- Turns the corner between the last two axes of a robot arm, which cross at right angles.
- Datum: the last joint's axis is z, with its seam at z = 0; the other axis is x, at z = −60.
- Drive along z: 111.9 mm spigot from z = 0 to its seat at z = −8, twelve M4 on a 96 mm circle from 15° and one 4 mm dowel at 0°. Behind the seat it is 88 mm across to z = −91, and its cables bend as far as z = −107.
- Closing cap at the rear: 103.8 mm pilot, four M3 on a 110 mm circle from 45°.
- Neighbour along x: 112 mm bore, seating on a face at x = 70, with its rim just short of x = 66. On a 96 mm circle it has twelve M4 screws from 15° and one 4 mm dowel at 0°, which points toward −z; cables pass an 86 mm bore.
- 229 N m peak about either axis.
- Trapped air must escape at launch.
- Six a year.

Two crossing barrels in one piece keep both axes square without a joint between them. Six a year is too few for a casting, so I mill the T from a 6061-T6 billet and bore it on the lathe.

The main barrel is 120 mm outside and 112 mm inside. It runs back to z = −128, which leaves room for the bending cables and the cap. A flange 6 mm thick, bored 89 mm, seats the drive and lets its 88 mm rear through. The cap end narrows to 104 mm, so the M3 threads have metal round them.

The branch is 118 mm across with an 8 mm blend. Its bore is only 86 mm, which leaves a 16 mm wall for M4 threads 11.5 mm deep. A 111.9 mm pilot, 4 mm long, centres the neighbour. At peak each of those screws passes 229 / (12 × 0.048) = 398 N. One 3 mm hole vents the inside.

The part in CadQuery (millimetres):

```python
"""Wrist housing."""

import math
import cadquery as cq

BARREL = 120  # every joint housing
BORE = 112
SPIGOT = BORE - 0.1  # slip fit in BORE
BRANCH_AT, BRANCH_D, BRANCH_FACE = 60, 118, 66  # seam at z = 0 to the branch's axis, the branch's diameter, joint's axis to the branch's face
WRIST_END = 68
BLEND = 8  # where a branch or neck leaves its housing
PITCH = {2: 0.4, 2.5: 0.45, 3: 0.5, 4: 0.7, 5: 0.8, 6: 1, 8: 1.25}
CLEARANCE = {2: 2.4, 3: 3.4, 4: 4.5, 5: 5.5, 6: 6.6, 8: 9}
EDGE = 0.5  # lead-in chamfers
SLIP = 0.02
TIGHT = -0.02
WRIST_PILOT, WRIST_BORE, WRIST_FLANGE = 4, 86, 6
MOUNT_PCD, MOUNT_SCREWS, MOUNT_BORE, MOUNT_SEAT, MOUNT_FLANGE = 96, 12, 89, -8, 6  # a drive's seat
MOUNT_DOWEL, MOUNT_DOWEL_L = 4, 12  # clocks a drive on its seat
RIM_BORE, RIM_L = 104, 9  # takes the cap's screws
CAP_PCD = 110
CAP_TURN = 45
HOUSING_VENT = 3
VENT_Z, VENT_ANGLE = -40, -126  # place along the joint, angle
FAR = 200  # a cut that runs right through


def polar(radius, angle):
    return radius * math.cos(math.radians(angle)), radius * math.sin(math.radians(angle))


def drill(body, places, d, depth):
    return body.cut(places.circle(d / 2).extrude(-depth))


tap = ream = drill  # threads are drawn plain; the name says how a hole is finished


def tap_blind(body, places, d, depth):
    body = drill(body, places, d, depth)
    return drill(body, places, d - PITCH[d], depth + 3 * PITCH[d])


def mount_holes(face):
    return face.polarArray(MOUNT_PCD / 2, 15, 360, MOUNT_SCREWS)


def mount_dowel_hole(face):
    return face.pushPoints([(MOUNT_PCD / 2, 0)])


def along_x(z, x=0):
    """Frame of a branch: its z runs along the housing's x."""
    return cq.Workplane(cq.Plane(origin=(x, 0, z), xDir=(0, 0, -1), normal=(1, 0, 0)))


WRIST_CAP = -BRANCH_AT - WRIST_END

# A barrel with a blended branch that ends at x = BRANCH_FACE
barrel = (
    cq.Workplane(cq.Plane(origin=(0, 0, -BRANCH_AT - FAR), xDir=(-1, 0, 0), normal=(0, 0, 1)))
    .circle(BARREL / 2)
    .extrude(2 * FAR)
)
branch = along_x(-BRANCH_AT).circle(BRANCH_D / 2).extrude(FAR)
envelope = cq.Workplane("XY").box(FAR, FAR, -WRIST_CAP).translate((BRANCH_FACE - FAR / 2, 0, WRIST_CAP / 2))
housing = (
    barrel.union(branch)
    .edges()
    .filter(lambda e: e.geomType() not in ("CIRCLE", "LINE"))
    .fillet(BLEND)
    .intersect(envelope)
)

# A spigot with its lead-in
spigot = (
    along_x(-BRANCH_AT, BRANCH_FACE)
    .circle(SPIGOT / 2)
    .extrude(WRIST_PILOT)
    .faces(">X")
    .edges()
    .chamfer(1)
)
housing = housing.union(spigot)

# The hollow, from the cap's rim past the drive's seat to the seam at z = 0
flange_back = MOUNT_SEAT - MOUNT_FLANGE
room = (
    cq.Workplane("XZ")
    .polyline(
        [
            (0, WRIST_CAP),
            (RIM_BORE / 2 + EDGE, WRIST_CAP),
            (RIM_BORE / 2, WRIST_CAP + EDGE),
            (RIM_BORE / 2, WRIST_CAP + RIM_L),
            (BORE / 2, WRIST_CAP + RIM_L),
            (BORE / 2, flange_back),
            (MOUNT_BORE / 2 + EDGE, flange_back),
            (MOUNT_BORE / 2, flange_back + EDGE),
            (MOUNT_BORE / 2, MOUNT_SEAT - EDGE),
            (MOUNT_BORE / 2 + EDGE, MOUNT_SEAT),
            (BORE / 2, MOUNT_SEAT),
            (BORE / 2, -EDGE),
            (BORE / 2 + EDGE, 0),
            (0, 0),
        ]
    )
    .close()
    .revolve(360, (0, 0), (0, 1))
)
housing = housing.cut(room)

pilot = along_x(-BRANCH_AT, BRANCH_FACE + WRIST_PILOT)
housing = drill(housing, pilot, WRIST_BORE, BRANCH_FACE + WRIST_PILOT)
housing = tap_blind(housing, mount_holes(pilot), 4, 11.5)
housing = ream(housing, mount_dowel_hole(pilot), MOUNT_DOWEL + TIGHT, MOUNT_DOWEL_L - WRIST_FLANGE)

seat = cq.Workplane("XY", origin=(0, 0, MOUNT_SEAT))
housing = drill(housing, mount_holes(seat), CLEARANCE[4], MOUNT_FLANGE)
housing = ream(housing, mount_dowel_hole(seat), MOUNT_DOWEL + SLIP, MOUNT_FLANGE)

cap_face = cq.Workplane(cq.Plane(origin=(0, 0, WRIST_CAP), xDir=(1, 0, 0), normal=(0, 0, -1)))
housing = tap_blind(housing, cap_face.polarArray(CAP_PCD / 2, CAP_TURN, 360, 4), 3, 6)

vent = cq.Workplane(
    cq.Plane(
        origin=(*polar(BARREL / 2 + 2, VENT_ANGLE), VENT_Z),
        xDir=(0, 0, -1),
        normal=(*polar(1, VENT_ANGLE), 0),
    )
)
housing = drill(housing, vent, HOUSING_VENT, 7)

result = housing
```
